The rear journal of a small motor's screw shaft needs a bearing that also centres the motor's end plate on its shell. The journal is 2.36 in diameter and turns at up to 3,600 rpm; radial load is the 5 g rotor and its magnetic pull.

Use the joint between plate and shell as datum, forwards into the motor. Behind it lies the plate, with a 6 H7 hole in which a spring moves from 1.25 on. The shell's 0.5 sheet bottom lies in front, with a 10.4 opening. Five claws, 2.4 wide and 72° apart, bend up from its edge to an 8 bore. A bobbin of 9.4 bore starts at 0.5 with a 0.7 chamfer.

The rotor's flange, 6 across, runs at 1.2. If an overload pushes the rotor back, your part must stop it after 0.25. Nobody will oil it later, and the motor may reach 90 °C. 20,000 a year.

No later oiling and continuous turning call for porous bronze soaked in oil. Sintering also forms the lobed outline at no extra cost, where milling would cut every gap.

The bore is 2.4 mm, 0.04 over the journal. The stem is 6.025 h6 in the 6 H7 hole, an interference of 0.004 to 0.025. A heavier press could close the bore onto the journal. The stem is 1.1 mm long and stays clear of the spring.

In front, a 7.6 mm core fits inside the claws. Five lobes, 2.4 wide, reach between them to 10.36 mm and centre the opening with 0.04 of play. A 0.4 chamfer on their ends leads them in and clears the bobbin. The pressed chamfers end in small flats of 0.15, so the punches have no sharp edges.

The flange is 0.95 mm high, so its face meets the rotor's flange after 1.2 - 0.95 = 0.25 mm.

The part in build123d (millimetres):

```python
"""Rear bearing. The joint between plate and shell is on z = 0; +z points into the motor, and the stem to -z."""

from build123d import *

OPENING_D = 10.4  # between the claws' roots
CLAWS = 5  # round the shell's opening; the motor makes 20 steps a turn
STEP_ANGLE = 360 / (4 * CLAWS)
YOKE_CLAW_ANGLE = STEP_ANGLE / 2
CUP_CLAW_ANGLE = 2 * STEP_ANGLE - YOKE_CLAW_ANGLE  # from +x to the shell's first claw
PILOT_D = OPENING_D - 0.04
PILOT_H = 0.95
PILOT_CHAMFER = 0.4
LAND = 0.15  # a pressed chamfer ends in this flat
PILOT_CORE_D = 7.6
LOBE_W = 2.4
LOBE_R = 0.3
JOURNAL_BORE = 2.4
JOURNAL_CHAMFER = 0.2
PLATE_HOLE_D = 6
REAR_STEM_L = 1.1
REAR_STEM_D = PLATE_HOLE_D + 0.025  # h6 in H7: a light press, which leaves the journal its play
FROM_LEFT = (Align.MIN, Align.CENTER)


def half_section(points):
    """The face that a round piece is revolved from: (radius, z) corners."""
    with BuildSketch(Plane.XZ) as section:
        Polygon(*points, align=None)
    return section.sketch


def pilot_outline():
    with BuildSketch() as outline:
        Circle(PILOT_CORE_D / 2)
        with PolarLocations(0, CLAWS, CUP_CLAW_ANGLE + 180 / CLAWS):
            Rectangle(PILOT_D, LOBE_W, align=FROM_LEFT)
        Circle(PILOT_D / 2, mode=Mode.INTERSECT)
        fillet([corner for flank in outline.edges().filter_by(GeomType.LINE) for corner in flank.vertices()], LOBE_R)
    return outline.sketch


def pilot():
    """The lobed flange, from z = 0 up, with a lead-in on the lobes' ends."""
    outline, r = pilot_outline(), PILOT_D / 2
    lead_in = half_section([(r - LAND - PILOT_CHAMFER, PILOT_H), (r - LAND, PILOT_H - PILOT_CHAMFER), (r + LAND, PILOT_H - PILOT_CHAMFER), (r + LAND, PILOT_H)])
    with BuildPart() as flange:
        extrude(outline, amount=PILOT_H)
        revolve(lead_in, Axis.Z, mode=Mode.SUBTRACT)
    return flange.part


flange, r, bore, c = pilot(), REAR_STEM_D / 2, JOURNAL_BORE / 2, JOURNAL_CHAMFER
stem = half_section([(0, 0), (0, -REAR_STEM_L), (r - LAND - c, -REAR_STEM_L), (r - LAND, c - REAR_STEM_L), (r, c - REAR_STEM_L), (r, 0)])
mouth = half_section([(0, PILOT_H), (0, PILOT_H - c), (bore + LAND, PILOT_H - c), (bore + LAND + c, PILOT_H)])
with BuildPart() as bearing:
    revolve(stem, Axis.Z)
    add(flange)
    revolve(mouth, Axis.Z, mode=Mode.SUBTRACT)
    Hole(bore)

result = bearing.part
```
